After its rails have found the tracks, a fan tray must be centred precisely enough for a blind power plug; two pins do this, so 8,000 are needed yearly. Each stands square on the back of a 1.2 mm steel front plate, in a 4.1 mm hole, and passes through a 9.5 mm clearance hole in a second 1.2 mm sheet lying against that plate. The chassis face touches the second sheet and has a hole for a 5.5 mm pin, 25 mm deep. The pin must lead the plug, which starts to engage 11 mm before the tray is home. At worst the tray's whole weight, 43 N, hangs on the tip of one pin. It is slid in and out for years without lubrication, and up to 1.5 mm may show in front of the plate.

Repeated dry sliding would wear plating through, so the pin is stainless 304. It is cold headed from wire, which forms shank, collar and stub without turning, then passivated.

The shank is 5.5 mm and reaches 21 mm behind the plate. That is 19.8 mm past the second sheet, so it enters its hole almost 9 mm before the plug engages. The last 2.5 mm tapers to 4 mm and gathers 0.75 mm of error all round.

An 8 mm collar, 1 mm high, bears on the plate and lies inside the clearance hole and within the second sheet's thickness. A 4 mm stub goes through the plate and is riveted over into a 6 mm head, 0.8 mm high.

If the stub alone took 43 N at the tip, it would see 43 × 21 / 6.28 = 144 MPa, below the 205 MPa yield of soft 304. The collar relieves it further.

The part in OpenSCAD (millimetres):

```openscad
// Guide pin. Its collar bears on the back of the faceplate at z = 0; the stub is riveted over in front.

$fn = 96;

T = 1.2;
PIN_D = 5.5;
PIN_L = 21;
PIN_TIP = 4;
PIN_NOSE = 2.5;
PIN_COLLAR = 8;
PIN_COLLAR_H = 1;
STUB_D = 4;
STUB_HEAD = 6;
STUB_HEAD_H = 0.8;
riveted = true;

eps = 0.01;

module pin() {
    rotate_extrude()
        polygon([
            [0, 0],
            [PIN_D / 2, 0],
            [PIN_D / 2, PIN_L - PIN_NOSE],
            [PIN_TIP / 2, PIN_L],
            [0, PIN_L],
        ]);
    cylinder(d = PIN_COLLAR, h = PIN_COLLAR_H);
}

module stub() {
    // length beyond the faceplate; unriveted, it holds the volume of the head
    stub_end = riveted ? STUB_HEAD_H : STUB_HEAD_H * pow(STUB_HEAD / STUB_D, 2);

    translate([0, 0, -T - stub_end])
        cylinder(d = STUB_D, h = T + stub_end + eps);
    if (riveted)
        translate([0, 0, -T - STUB_HEAD_H])
            cylinder(d = STUB_HEAD, h = STUB_HEAD_H);
}

union() {
    pin();
    stub();
}
```
